Under a motor's power cap, one seal must keep oil and splashes out of the joint and from round the lead. Datum: the housing's top face, midway between the cap's screws; x rearward, y sideways, mm.

- Cap: rebate 19.4 x 22.6, 0.8 deep; roof's underside at 11. M2.5 screws at y ±8.3.
- Lead: 6.5 across, along x at height 6, leaving forward through a gateway 7.4 wide at its foot, in a wall from x −10.6 to −8.8.
- A metal collar, 11 wide, is fixed on the lead from −8.5 to −6.3. Behind it, to −3.6, the cap has two cheeks, 9.5 apart at the foot.
- Keep clear: the housing's plug opening, 3.5 x 12.8 at (7, −2); an earth lug on bare metal at (2.2, 2.6), under a washer 6 across, reaching to about (8, 8).
- The stator's key, 3 wide and 6 long along x, lies flush in the housing's top face at (−5.4, 0), its slot sealed with retaining compound.

Hot housing, no movement. 100,000 a year.

The cap closes straight down, so one NBR moulding can be squeezed at the joint and round the lead by that one movement.

The gasket is 19.2 x 22.4 mm and 1 mm thick. The rebate leaves it 0.8 mm, and the cap's rim stops on the housing. Behind the collar stands a block 10 mm wide, 2.7 mm long and 11.5 mm high, with a 6.5 mm hole for the lead. The roof presses it down by 0.5 mm and the cheeks by 0.25 mm a side, so it closes on the jacket all round. A saddle 3.2 mm high fills the gateway below the lead. The block stands across the stator's key, which reaches past it at both ends, so oil can creep along the key's bevelled edges under the seal unless they are filled. The retaining compound sets only in the slot's narrow gap and stays liquid in the open bevels: these must be wiped clean and filled flush with the housing with epoxy before the seal goes on.

A window 17.6 mm wide, from x 3.2 to 8.75 mm, frees the plug and the lug, and a round opening lets the earth lug lie on the metal. Behind the window only 0.85 mm of gasket remains: the weak spot to watch in the splash test.

It is pressed from a weighed charge, and a side pin forms the lead's hole.

The model, in build123d:

```python
"""Power seal."""

from build123d import *

DRAFT = 1
M25_CLEAR = 2.9
SHEET_T = 0.5
SHEETS = 104
STACK_AT = 25.5
BOBBIN_SEAT = 0.05
END_PLAY = 0.7
WRAP_H = 0.8
TERMINAL_TO = 5.5
RING_BOARD_T = 1.2
BLADE_T = 2.7
BLADE_LIFT = 0.6
STACK_L = SHEETS * SHEET_T
WINDOW_L = STACK_L + END_PLAY
BOBBIN_AT = STACK_AT - BOBBIN_SEAT + WINDOW_L / 2
RING_BOARD_AT = BOBBIN_AT + WINDOW_L / 2 + TERMINAL_TO + WRAP_H
SLOT_AT = RING_BOARD_AT + RING_BOARD_T + BLADE_LIFT + BLADE_T / 2
SLOT_L = 3.5
CAP_AT, CAP_H, CAP_R = 80.6, 12.8, 0.6
CAP_L = 21.2
CAP_W = 24.4
CAP_SCREW = 8.3
POWER_D = 6.5
POWER_H = 6
GATEWAY_R = 3.4
CAP_WALL = 1.8
SKIRT_T = 0.9
GASKET_T, GRIP_W, GRIP_L, SADDLE_H, WINDOW_FROM, WINDOW_W = 1, 10, 2.7, 3.2, 3.2, 17.6
GRIP_SQUEEZE = 0.5
ANCHOR_L = 2.2
ANCHOR_PLAY = 0.3
EARTH = (2.2, 2.6)
LOCK_D = 6
ANCHOR_FROM = CAP_WALL - CAP_L / 2 + ANCHOR_PLAY
GRIP_FROM = ANCHOR_FROM + ANCHOR_L
CAP_SCREWS = [(0, CAP_SCREW), (0, -CAP_SCREW)]


def power_seal_blank():
    """Gasket, the block that seals round the lead, and the saddle that shuts the gateway under it."""
    low = (Align.MIN, Align.CENTER, Align.MIN)
    with BuildPart() as blank:
        with BuildSketch():
            RectangleRounded(CAP_L - 2 * SKIRT_T - 0.2, CAP_W - 2 * SKIRT_T - 0.2, CAP_R)
        extrude(amount=GASKET_T)
        with BuildSketch():
            with Locations((GRIP_FROM + GRIP_L / 2, 0)):
                Rectangle(GRIP_L, GRIP_W)
        extrude(amount=CAP_H - CAP_WALL + GRIP_SQUEEZE, taper=DRAFT)
        with Locations((CAP_R - CAP_L / 2, 0)):
            Box(CAP_WALL - CAP_R, 2 * GATEWAY_R + 0.4, SADDLE_H, align=low)
        with Locations(*CAP_SCREWS):
            Hole(M25_CLEAR / 2)
        # a window for the stator's plug and the earth lug
        with BuildSketch():
            with Locations((WINDOW_FROM, 0)):
                RectangleRounded(SLOT_AT + SLOT_L / 2 - CAP_AT - WINDOW_FROM, WINDOW_W, CAP_R, align=(Align.MIN, Align.CENTER))
            with Locations(EARTH):
                Circle(LOCK_D / 2 + 0.3)
        extrude(amount=GASKET_T, mode=Mode.SUBTRACT)
    return blank.part


with BuildPart() as seal:
    add(power_seal_blank())
    with Locations(Plane.YZ), Locations((0, POWER_H)):
        Hole(POWER_D / 2)

result = seal.part
```
